- A robot's lowest joint stands on a deck above its base. This part hides it and joins the look of base and arm.
- Datum: joint axis, bench z = 0.
- Deck at z = 73, with four M2 threads on an 83 mm circle, first at 45°.
- Four M5 screw heads, Ø8.5 and 5 mm high, also stand on the deck, at x = ±43, y = ±23.
- Joint inside: Ø63, with a Ø66 collar up to z = 85.
- The base's cover has a Ø77.6 hole at z = 85. For service it slides up over this part.
- Above, a loose Ø69 ring, 7.1 mm high, fills the gap to a turning shell that begins at z = 170. The ring must not be pinched.
- No load but knocks. Visible surface, white, indoors.
- Needed: 200 a year for five years.

Nothing loads this part, so a 2 mm skin of PC-ABS is enough. It is moulded upright and painted white.

The top is Ø69, to match the ring above, and ends at z = 161.9, which leaves the ring 1 mm of play before paint. From there the wall widens downward by 0.6° a side. The core therefore draws out below and the cavity above, without slides. Over the last 9 mm it flares to Ø77, which nearly fills the cover's hole and still lets the cover pass.

The screws must not show, so the wall runs on below the cover's top to a flange of Ø88 on the deck, with four 2.4 mm holes. It clears the M5 heads by 0.5 mm. The gate sits there too, out of sight.

Where wall meets flange, a sharp corner underneath would gather plastic and sink. A radius of 1 mm above and 3 mm below keeps the thickness even round the bend.

The model, in FreeCAD:

```python
"""Column sleeve."""

import math
import FreeCAD as App
import Part
from FreeCAD import Vector

SHOULDER_HEIGHT = 210
WALL = 2
DRAFT = math.tan(math.radians(0.6))  # a side, on the wall inside and out
SEAM = 0.3  # shadow gap between shells
BAND_WIDTH = 7.5
BASE_HEIGHT = 85
FLARE_D = 77
FLARE_HEIGHT = 9
COLUMN_FLANGE_D, COLUMN_PCD = 88, 83
COLUMN_ROOT = WALL / 2  # radius between the sleeve and its flange
PEDESTAL_Z = 66
PEDESTAL_T = 7
CLEAR = {2: 2.4}
SKIN_D = 69
STUB = 40
DECK = PEDESTAL_Z + PEDESTAL_T
COLUMN_TOP = SHOULDER_HEIGHT - STUB - BAND_WIDTH - 2 * SEAM


def circle(pcd, count, first=0):
    """Evenly spaced points on a bolt circle."""
    turns = [math.radians(first + 360 * k / count) for k in range(count)]
    return [(pcd / 2 * math.cos(t), pcd / 2 * math.sin(t)) for t in turns]


def rods(points, d, start, end):
    """Upright round bars: subtracted they are holes."""
    return [Part.makeCylinder(d / 2, abs(end - start), Vector(x, y, min(start, end))) for x, y in points]


def polyline(*points):
    """Straight edges through (radius, height) points."""
    return Part.makePolygon([Vector(x, 0, z) for x, z in points]).Edges


def tangent_arc(start, end, tangent):
    """Arc between two (radius, height) points that leaves the first along the tangent."""
    a, b = Vector(start[0], 0, start[1]), Vector(end[0], 0, end[1])
    chord = b - a
    along = Vector(tangent[0], 0, tangent[1]).normalize()
    halfway = along + chord * (1 / chord.Length)
    middle = a + halfway * (chord.Length / halfway.Length ** 2)
    return Part.Arc(a, middle, b).toShape()


def rims(shape, radius, z):
    """Circular edges of a radius about the axis at a height."""
    return [e for e in shape.Edges if isinstance(e.Curve, Part.Circle)
            and abs(e.Curve.Radius - radius) < 1e-3 and (e.Curve.Center - Vector(0, 0, z)).Length < 1e-3]


COLUMN_SCREWS = circle(COLUMN_PCD, 4, 45)

top, foot, flare_top = SKIN_D / 2, FLARE_D / 2, BASE_HEIGHT + FLARE_HEIGHT
waist, skirt = top + (COLUMN_TOP - flare_top) * DRAFT, foot + (BASE_HEIGHT - DECK) * DRAFT

side = polyline((waist, flare_top), (top, COLUMN_TOP), (top - WALL, COLUMN_TOP), (waist - WALL, flare_top))
side.append(tangent_arc((waist - WALL, flare_top), (foot - WALL, BASE_HEIGHT - 1), (DRAFT, -1)))
side += polyline((foot - WALL, BASE_HEIGHT - 1), (skirt - WALL, DECK), (COLUMN_FLANGE_D / 2, DECK), (COLUMN_FLANGE_D / 2, DECK + WALL),
                 (skirt, DECK + WALL), (foot, BASE_HEIGHT))
side.append(tangent_arc((waist, flare_top), (foot, BASE_HEIGHT), (DRAFT, -1)))
sleeve = Part.Face(Part.Wire(side)).revolve(Vector(0, 0, 0), Vector(0, 0, 1), 360)

# over and under the flange's root, so that the wall stays even
sleeve = sleeve.makeFillet(COLUMN_ROOT, rims(sleeve, skirt, DECK + WALL))
sleeve = sleeve.makeFillet(COLUMN_ROOT + WALL, rims(sleeve, skirt - WALL, DECK))

for rod in rods(COLUMN_SCREWS, CLEAR[2], DECK, DECK + WALL):
    sleeve = sleeve.cut(rod)

result = sleeve
Part.show(result)
```
